This block ties a drone's folding arm to its hub; 240 a year. Origin: middle of the joint face, x outward, y left, z up, mm. Decks lie at z ±25, each with M4 screws at x −12 and −42, y ±15. The arm swings 126° clockwise on a 5 mm vertical pin at (0, −24), whose 8 mm shoulder stands above z 13. The arm's two fingers, with R6 eyes and bush flanges, fill z 4 to 13 and −4 to −13; springs press them down. Folded, their heel lands at y −15.5. Left of y 6 a tongue, 13 high, enters 18.5 deep. Its sprung pin slides in across the face and drops toward −y into a steel seat, 7.8 across and 8.5 long, at x −11.75, y 5.7. Two cable bushes, 23.6 × 9.6, pass at z ±12.8. A leg below takes three M4 screws from above, on R6 round (−28.5, 0), turned ±49.7° by side. The rotor lifts 84 N, 447 out.

The rotor puts 84 × 0.447 = 37.5 N m on the joint. Taken by the two fingers, 16 mm apart, that is 2.35 kN each. Even if half of it pulled on the top eye, whose walls are 2 mm round the shoulder's bore, the stress would be about 25 MPa. 7075-T6 carries this easily and mills cleanly.

The fork has 0.3 mm of play, and its lowest face takes the springs' thrust. The slots' mouths flare so that the fingers find their way in. The slots' floor, at y −15.5, is the folded stop; the front face is the open one.

Behind an 18 mm wall the block is open to the rear for the cables, between a 5 mm sole and a 4 mm roof. The roof is forked 20 mm wide, so a driver reaches the leg's screws. Their holes are slots, so one block suits legs that lean to either side. A ramp beside the strike's seat lifts the lock pin as the arm swings open.

CAD program (CadQuery, mm):

```python
"""Hinge block."""

import math
import cadquery as cq

HUB_GAP = 50
CLEAR4 = 4.5
CORE4 = 3.3
LEG_ANGLES = (30, 150, 210, 330)
HINGE_R = 362
PIVOT_Y = -24
BLOCK_L, BLOCK_SIDE, BLOCK_WALL, BLOCK_SOLE, BLOCK_ROOF, BLOCK_CORNER = 48, 21, 18, 5, 4, 8
BLOCK_SCREWS = tuple((x, y) for x in (-12, -42) for y in (-15, 15))
KEY_WAY, KEY_FLOOR, BLOCK_POCKET, BLOCK_NOTCH = 20, 4, (12.5, 22, 5.5), 8
EYE_R, RELIEF_R = 6, 2.6
FINGER_LOW, FINGER_HIGH, FINGER_PLAY, SLOT_Y, SLOT_X = 4, 12, 0.3, -15.5, -23
FORK_LEAD = (2, 0.7)  # length and flare of the lead-in at the mouth of each slot
PIN_D = 5
PIN_NECK = 8
BUSH_FLANGE = (10, 1)
Z_THRUST = FINGER_HIGH + BUSH_FLANGE[1]
CABLE_WINDOW = (24, 10, 4.2)
CABLE_Z = 12.8
TONGUE_H = 13
TONGUE_IN = 6
TONGUE_PLAY = 0.3
LOCK_X = -11.5
LOCK_RAMP = (5, 3.4)
LOCK_DRAW = 0.25
STRIKE_D = 8
STRIKE_L = 8.5
STRIKE_Y = TONGUE_IN - TONGUE_PLAY
LEG_TOP_R = 333.5
FOOT_AT = (310, 283)
SOCKET_SCREW_R = 6
LEG_RUN = cq.Vector(*FOOT_AT) - cq.Vector(LEG_TOP_R * math.cos(math.radians(LEG_ANGLES[0])),
                                          LEG_TOP_R * math.sin(math.radians(LEG_ANGLES[0])))
LEG_HEADING = math.degrees(math.atan2(LEG_RUN.y, LEG_RUN.x))


def belted(*circles):
    """The outline drawn taut round circles (x, y, radius), against the clock. A negative radius is a hollow corner."""
    runs = []
    for (x, y, r), (u, v, s) in zip(circles, circles[1:] + circles[:1]):
        out = math.atan2(v - y, u - x) - math.acos((r - s) / math.hypot(u - x, v - y))
        nx, ny = math.cos(out), math.sin(out)
        runs.append(((x + nx * r, y + ny * r), (u + nx * s, v + ny * s)))
    wire = cq.Workplane("XY").moveTo(*runs[0][0])
    for (_, end), (after, _) in zip(runs, runs[1:] + runs[:1]):
        wire = wire.lineTo(*end)
        if math.dist(end, after) > 1e-6:
            wire = wire.tangentArcPoint(after, relative=False)
    return wire.close()


def blind_tap(d, core, thread, drilled):
    """A tapped blind hole below z = 0, with its drill's point."""
    return (
        cq.Workplane("XZ")
        .polyline([(0, 0), (d / 2, 0), (d / 2, -thread), (core / 2, -thread), (core / 2, -drilled), (0, -drilled - 0.18 * core)])
        .close()
        .revolve(360, (0, 0), (0, 1))
    )


BLOCK_TAP, BLOCK_DRILL, KEY_X = 8, 9.2, LEG_TOP_R - HINGE_R
FINGER_SLOTS = ((FINGER_LOW - FINGER_PLAY, Z_THRUST + FINGER_PLAY), (-Z_THRUST, FINGER_PLAY - FINGER_LOW))  # the lowest face is the thrust face
LEG_SLOT_HALF = math.radians(60 + LEG_ANGLES[0] - LEG_HEADING)

relief_y = PIVOT_Y + EYE_R + RELIEF_R + 0.01
outline = belted((3 - BLOCK_L, PIVOT_Y + 3, 3), (-EYE_R - RELIEF_R, PIVOT_Y - RELIEF_R, -RELIEF_R), (0, PIVOT_Y, EYE_R),
                 (0, relief_y, -RELIEF_R), (0, relief_y + RELIEF_R + 0.01, 0),
                 (-BLOCK_CORNER, BLOCK_SIDE - BLOCK_CORNER, BLOCK_CORNER), (3 - BLOCK_L, BLOCK_SIDE - 3, 3))
tapped = blind_tap(4, CORE4, BLOCK_TAP, BLOCK_DRILL)
block = outline.extrude(HUB_GAP / 2, both=True)

# open to the rear, for the harness
block = block.cut(
    cq.Workplane("XY")
    .box(BLOCK_L, 2 * BLOCK_L, HUB_GAP - BLOCK_SOLE - BLOCK_ROOF)
    .edges("|Y").fillet(BLOCK_CORNER)
    .translate((-BLOCK_WALL - BLOCK_L / 2, 0, (BLOCK_SOLE - BLOCK_ROOF) / 2))
)

# slots for the knuckle's fingers; their floor is the folded stop
lead, flare = EYE_R - FORK_LEAD[0], FORK_LEAD[1]
for low, high in FINGER_SLOTS:
    block = block.cut(
        cq.Workplane("XZ", origin=(0, SLOT_Y, 0))
        .polyline([(SLOT_X, low), (lead, low), (EYE_R, low - flare), (2 * EYE_R, low - flare),
                   (2 * EYE_R, high + flare), (EYE_R, high + flare), (lead, high), (SLOT_X, high)])
        .close()
        .extrude(20)
    )

# room for the lock's tongue
block = block.cut(
    cq.Workplane("XY", origin=(0, STRIKE_Y, 0))
    .box(2 * BLOCK_WALL + 4, BLOCK_SIDE, TONGUE_H + 2 * TONGUE_PLAY, centered=(True, False, True))
)

# the ramp that lifts the lock pin
strike = cq.Workplane("XZ", origin=(0, STRIKE_Y, 0))
block = block.cut(
    strike.slot2D(LOCK_RAMP[1] + 2 * LOCK_RAMP[0], 2 * LOCK_RAMP[0], 90).extrude(LOCK_RAMP[0] - 0.1, taper=45)
)
block = block.cut(
    cq.Workplane("XZ", origin=(LOCK_X - LOCK_DRAW, STRIKE_Y, 0)).circle(STRIKE_D / 2).extrude(STRIKE_L)
)

block = block.cut(
    cq.Workplane("YZ")
    .pushPoints([(0, CABLE_Z), (0, -CABLE_Z)])
    .rect(*CABLE_WINDOW[:2])
    .extrude(-BLOCK_WALL - BLOCK_CORNER)
    .edges("|X").fillet(CABLE_WINDOW[2])
)

block = block.cut(cq.Workplane("XY", origin=(0, PIVOT_Y, 0)).circle(PIN_D / 2).extrude(HUB_GAP, both=True))
# the pin's shoulder passes the top eye and stops on the upper finger's flange
block = block.cut(cq.Workplane("XY", origin=(0, PIVOT_Y, FINGER_HIGH)).circle(PIN_NECK / 2).extrude(HUB_GAP))

# the roof is forked, which lets a driver reach the leg's screws
block = block.cut(
    cq.Workplane("XY", origin=(KEY_X - KEY_WAY, 0, 0)).slot2D(3 * KEY_WAY, KEY_WAY).extrude(HUB_GAP / 2)
)
# the screws bear on this floor
block = block.cut(
    cq.Workplane("XY", origin=(KEY_X, 0, KEY_FLOOR - HUB_GAP / 2)).circle(KEY_WAY / 2).extrude(HUB_GAP)
)

# lightening
pocket = cq.Workplane("XY").box(*BLOCK_POCKET[:2], 2 * BLOCK_POCKET[2]).edges("|Z").fillet(3)
for z in (HUB_GAP / 2, -HUB_GAP / 2):
    block = block.cut(pocket.translate((-BLOCK_WALL / 2, 0, z)))
block = block.cut(
    cq.Workplane("XY", origin=(-BLOCK_L, 0, 0))
    .rect(2 * BLOCK_NOTCH, KEY_WAY)
    .extrude(-HUB_GAP / 2)
    .edges("|Z").fillet(BLOCK_NOTCH - 1)
)

# their slots suit a leg that leans to either side
block = block.cut(
    cq.Workplane("XY", origin=(KEY_X, 0, -HUB_GAP / 2))
    .polarArray(SOCKET_SCREW_R * math.cos(LEG_SLOT_HALF), 60, 360, 3)
    .slot2D(2 * SOCKET_SCREW_R * math.sin(LEG_SLOT_HALF) + CLEAR4, CLEAR4, 90)
    .extrude(KEY_FLOOR)
)

block = block.cut(cq.Workplane("XY").pushPoints(BLOCK_SCREWS[2:]).circle(2).extrude(HUB_GAP, both=True))
for x, y in BLOCK_SCREWS[:2]:
    tap = tapped.translate((x, y, HUB_GAP / 2))
    block = block.cut(tap).cut(tap.mirror("XY"))

result = block
```
